- Job: carry the wire round the end of one stator tooth and keep it off the steel. One sits on each end of twelve teeth, so 1,200,000 are needed a year.
- Datum: the stack's end face; radii along the tooth from the motor's axis.
- Tooth: 4.4 wide, from radius 16.7 to the yoke at 24. A 1.2 mm hole at radius 25 is free for locating.
- Insulating film, 0.2 thick, covers both flanks, the shoe's back and the yoke's inner face, and stands 1.5 past the stack.
- Coil: 0.55 mm enamelled wire between radii 17.1 and 23.7, in three double layers of 12, 11 and 4 rows, the short one at the yoke. The build is 1.0, 2.0 and 2.9 mm.
- The start lead leaves outwards at the yoke, 2.1 mm off the tooth's centre.
- At one end of the motor, a flat board rests 5.5 above the stack. Three phase cores, 1.4 mm thick, come in over the yoke there and rise to the board; the one nearest a flange's corner meets it at radius 25.0, 5.6 mm off the tooth's centre. Neighbouring teeth stand at 30 degrees; the rotor turns inside radius 15.2.
- Potted in epoxy afterwards; class B heat.

Over a million small insulators with pegs and flanges call for injection moulding. PBT-GF30 stays stiff under the winding's pull and in the heat.

The saddle is as wide as the tooth, 4.4 mm, so the films run on along its sides without a step. It is 2.0 mm high: 1.5 for the film's lap and a 0.5 radius over which the wire bends.

At the bore the coil is only one double layer thick, 3.0 mm above the stack, so a 3.6 mm flange holds it. Its wings start 1.7 up and pass over the films. They are 8.2 mm across, which still clears the next tooth's. At the yoke the coil reaches 4.9 mm; the outer flange is 5.5 high, holds it, and at one end carries the board. A 5.6 mm gap in that flange lets the start lead out.

A tapered peg, 1.16 mm at its root, locates the part in the 1.2 hole until the coil traps it. The saddle is cored right through to avoid a thick section.

The part in build123d (millimetres):

```python
"""Tooth insulator."""

import functools
from build123d import *

YOKE_V = 24
TOOTH_W = 4.4
PEG_V = 25
PEG_HOLE = 1.2
LINER_LAP = 1.5
SADDLE_R, PAD_H, INNER_FLANGE_H, INSULATOR_H = 0.5, 1.2, 3.6, 5.5
SADDLE_H = LINER_LAP + SADDLE_R
WING_H = LINER_LAP + 0.2
INNER_FLANGE_V, COIL_FROM, COIL_TO, FLANGE_WALL = 16.2, 17.1, 23.7, 0.8
UP = (Align.CENTER, Align.CENTER, Align.MIN)


def level(z):
    return Plane.XY.offset(z)


WING_W = 8.2


@functools.cache
def make_tooth_insulator():
    """End cap of a tooth: it stands on z = 0 and carries the steel's outline on between the liners' ends; the coil runs over its saddle between the two flanges."""
    wide, gap, pad_back = 11.2, 5.6, 26.2
    with BuildPart() as insulator:
        with Locations((0, INNER_FLANGE_V)):
            Box(TOOTH_W, YOKE_V + FLANGE_WALL / 2 - INNER_FLANGE_V, SADDLE_H, align=(Align.CENTER, Align.MIN, Align.MIN))
        fillet(insulator.edges().filter_by(Axis.Y).group_by(Axis.Z)[-1], SADDLE_R)
        with BuildSketch():  # pad on the yoke
            side = [(wide / 2, YOKE_V), (wide / 2, YOKE_V + FLANGE_WALL), (1.5, pad_back)]
            Polygon(*side, *[(-x, y) for x, y in reversed(side)], align=None)
        extrude(amount=PAD_H, taper=0.5)
        with BuildSketch(level(WING_H)):  # inner flange, whose wings pass over the liners
            with Locations((0, (INNER_FLANGE_V + COIL_FROM) / 2)):
                Rectangle(WING_W, COIL_FROM - INNER_FLANGE_V)
        extrude(amount=INNER_FLANGE_H - WING_H)
        with BuildSketch():  # outer flange, with a gap for the start lead
            with GridLocations((wide + gap) / 2, 0, 2, 1):
                with Locations((0, YOKE_V + FLANGE_WALL / 2)):
                    Rectangle((wide - gap) / 2, FLANGE_WALL)
        extrude(amount=INSULATOR_H, taper=0.5)
        with BuildSketch(Plane.XZ) as shoulders:  # its corners follow the coil, and let the phase cores by
            for side in (1, -1):
                Polygon(*[(side * x, z) for x, z in ((wide / 2 + 0.2, PAD_H + 0.3), (wide / 2 + 0.2, INSULATOR_H), (gap / 2 + 0.9, INSULATOR_H))][::side], align=None)
        extrude(amount=-pad_back, mode=Mode.SUBTRACT)
        with BuildSketch(level(SADDLE_H)):  # the saddle is cored out
            with Locations((0, (COIL_FROM + COIL_TO) / 2)):
                RectangleRounded(2.2, 4.8, 0.5)
        extrude(amount=-SADDLE_H, taper=1, mode=Mode.SUBTRACT)
        with Locations(Location((0, PEG_V, 0), (180, 0, 0))):
            Cone(PEG_HOLE / 2 - 0.02, PEG_HOLE / 2 - 0.06, 1.4, align=UP)
    return insulator.part


result = make_tooth_insulator()
```
